The turret of a robot turns on a hollow reducer with cables through its middle. The motor stands to one side, and a gear must carry its drive to the reducer's hollow input.

1. The motor's pinion has 42 teeth, module 2.5, 20 degrees, and is 26 mm wide. It turns 192.5 mm from the reducer's axis and starts 2 mm below the gear's seat.
2. The seat is the input's flange, 124 mm across, with a centring rim of 89.97 mm diameter standing 8 mm high and six M8 threads on a 108 mm circle.
3. The chamber is 295 mm across. A hub, about 110 mm across, hangs down to 21 mm above the seat; elsewhere the roof is at 28 mm.
4. Worst torque on the gear is 190 N m, at up to 570 rpm, in grease.
5. Total play between the teeth: 0.25 mm.
6. Volume: 200 a year.

The centre distance fixes the teeth: 2 × 192.5 / 2.5 − 42 = 112. The gear is 285 mm over its tips and has 5 mm of air to the chamber's wall.

The teeth are 22 mm wide, so the 26 mm pinion overlaps them by 2 mm on each side. At that full height the middle would hit the hanging hub at 21 mm. The web is therefore only 10 mm thick, and the M8 heads on it end at 18 mm. The rim keeps about 9 mm of steel under the teeth.

Tooth force is 190 / 0.14 = 1.36 kN, or about 55 MPa of bending, so wear decides the material. The blank is turned from 16MnCr5, hobbed, drilled and case-hardened. The 90 mm bore is ground afterwards, because it centres the gear and hardening moves it.

The model, in CadQuery:

```python
"""Centre gear."""

import math
import cadquery as cq


def polar(radius, angle):
    return (radius * math.cos(math.radians(angle)), radius * math.sin(math.radians(angle)))


GEAR_MODULE = 2.5
WHEEL_TEETH = 112
WHEEL_WIDTH = 22
WHEEL_WEB = 10
WHEEL_RIM_D = 256
WHEEL_BORE = 90
WHEEL_PCD = 108
WHEEL_HOLES = 6
WHEEL_HOLE_D = 9  # M8 clearance
BACKLASH = 0.25


def gear_outline(teeth):
    """Involute teeth of 20 degrees; a tooth lies on +X."""
    pitch = GEAR_MODULE * teeth / 2
    base, tip, root = pitch * math.cos(math.radians(20)), pitch + GEAR_MODULE, pitch - 1.25 * GEAR_MODULE

    def involute(r):
        a = math.acos(min(base / r, 1))
        return math.degrees(math.tan(a) - a)

    def half(r):
        return math.degrees((math.pi * GEAR_MODULE - BACKLASH) / 4 / pitch) + involute(pitch) - involute(r)

    outline = cq.Workplane("XY").moveTo(*polar(root, -half(root)))
    for k in range(teeth):
        a, b = 360 * k / teeth, 360 * (k + 1) / teeth
        outline = (
            outline.threePointArc(polar(pitch, a - half(pitch)), polar(tip, a - half(tip)))
            .lineTo(*polar(tip, a + half(tip)))
            .threePointArc(polar(pitch, a + half(pitch)), polar(root, a + half(root)))
            .lineTo(*polar(root, b - half(root)))
        )
    return outline.close()


# bore and recess, turned about Z
turned = (
    cq.Workplane("XZ")
    .polyline([
        (0, 0),
        (WHEEL_BORE / 2 + 1, 0),
        (WHEEL_BORE / 2, 1),
        (WHEEL_BORE / 2, WHEEL_WEB),
        (WHEEL_RIM_D / 2 - 2, WHEEL_WEB),
        (WHEEL_RIM_D / 2, WHEEL_WEB + 2),
        (WHEEL_RIM_D / 2, WHEEL_WIDTH),
        (0, WHEEL_WIDTH),
    ])
    .close()
    .revolve(360, (0, 0), (0, 1))
)

holes = (
    cq.Workplane("XY", origin=(0, 0, -1))
    .polarArray(WHEEL_PCD / 2, 0, 360, WHEEL_HOLES)
    .circle(WHEEL_HOLE_D / 2)
    .extrude(WHEEL_WEB + 2)
)

gear = gear_outline(WHEEL_TEETH).extrude(WHEEL_WIDTH).cut(turned).cut(holes)

result = gear
```
